On a labelling machine, a control box hangs on a 400 mm arm that swivels beside a square column. This block joins the arm to the column. The column is 100 x 100 mm, its corners rounded to a 4 mm radius. Two M8 bolts pass it, 58 mm either side of its centre line and at one height, from a clamp on the far side; their ends reach 12.5 mm beyond the column's near face.

The pivot is vertical, 28 mm out from that face. A shoulder screw, 12 mm across and 30 mm long with an 18 x 8 mm head, comes up from below into the arm. Over its head sits a stack of disc springs 25 mm across which, with its ring, is 8.5 mm high when fitted and presses with 1.7 kN. Between block and arm lies a 3 mm friction disc, 38 mm across. Box and arm load the pivot with about 19 Nm of tilt. Forty blocks are made yearly, for indoor use in damp sheds.

The screw's 30 mm shoulder has to hold the friction disc, the block's web and the spring stack: 30 − 3 − 8.5 leaves 18.5 mm for the web. The block is 40 mm high, so a 26 mm pocket 21.5 mm deep from below makes that web and hides springs and screw head.

It is milled from sawn 6061-T6 flat bar. A step 4 mm deep and 100.6 mm wide takes the column's face. It reaches no further than the rounded corners, so it only centres the block, to 0.3 mm either way. The step's flat floor, which the bolts hold against the column, keeps the block from turning round it, and the bolts only have to clamp. Their M8 threads are 20 mm deep from the step's lands, of which the bolts fill 16.5 mm.

The block stands 50 mm out from the column, which leaves 9 mm of wall outside the pocket and 15 mm inside. The 19 Nm of tilt shifts the clamping force by 19/1.7 = 11 mm, still within the disc's 19 mm radius, so the arm doesn't tip. One edge of the disc is unloaded, though, and someone who leans on the box can tip it.

The model, in OpenSCAD:

```openscad
// Swivel block.

$fn = 96;

PITCH = 1.25;  // M8
COLUMN = 100;
CLAMP_W = 136;
CLAMP_H = 40;
CLAMP_STEP = 4;
CLAMP_PLAY = 0.6;
TIE_Y = 58;
SWIVEL_OUT = 28;
SWIVEL_BLOCK_T = 50;
SWIVEL_SCREW = 12;
SWIVEL_POCKET = [26, 21.5];  // diameter, depth
SIDES = [-1, 1];
eps = 0.01;

// A blind thread, with the tap drill's run-out under it.
// It goes up along z from the face at z = 0.
module tapped(m, depth) {
    translate([0, 0, -eps])
        cylinder(d = m, h = depth + eps);
    translate([0, 0, -eps])
        cylinder(d = round((m - PITCH) * 10) / 10, h = depth + 3 * PITCH + eps);
}

// A bar whose step takes the column's face at x; it is depth thick beyond that face.
module saddle(x, depth) {
    gap = COLUMN + CLAMP_PLAY;
    difference() {
        translate([x - CLAMP_STEP, -CLAMP_W / 2, 0])
            cube([CLAMP_STEP + depth, CLAMP_W, CLAMP_H]);
        translate([x - CLAMP_STEP - eps, -gap / 2, -eps])
            cube([CLAMP_STEP + eps, gap, CLAMP_H + 2 * eps]);
    }
}

module tie_threads(x) {
    for (s = SIDES)
        translate([x - CLAMP_STEP, s * TIE_Y, CLAMP_H / 2])
            rotate([0, 90, 0])
                tapped(8, 20);
}

difference() {
    saddle(0, SWIVEL_BLOCK_T);
    tie_threads(0);

    // Swivel screw, with its pocket in the underside
    translate([SWIVEL_OUT, 0, -eps]) {
        cylinder(d = SWIVEL_SCREW, h = CLAMP_H + 2 * eps);
        cylinder(d = SWIVEL_POCKET[0], h = SWIVEL_POCKET[1] + eps);
    }
}
```
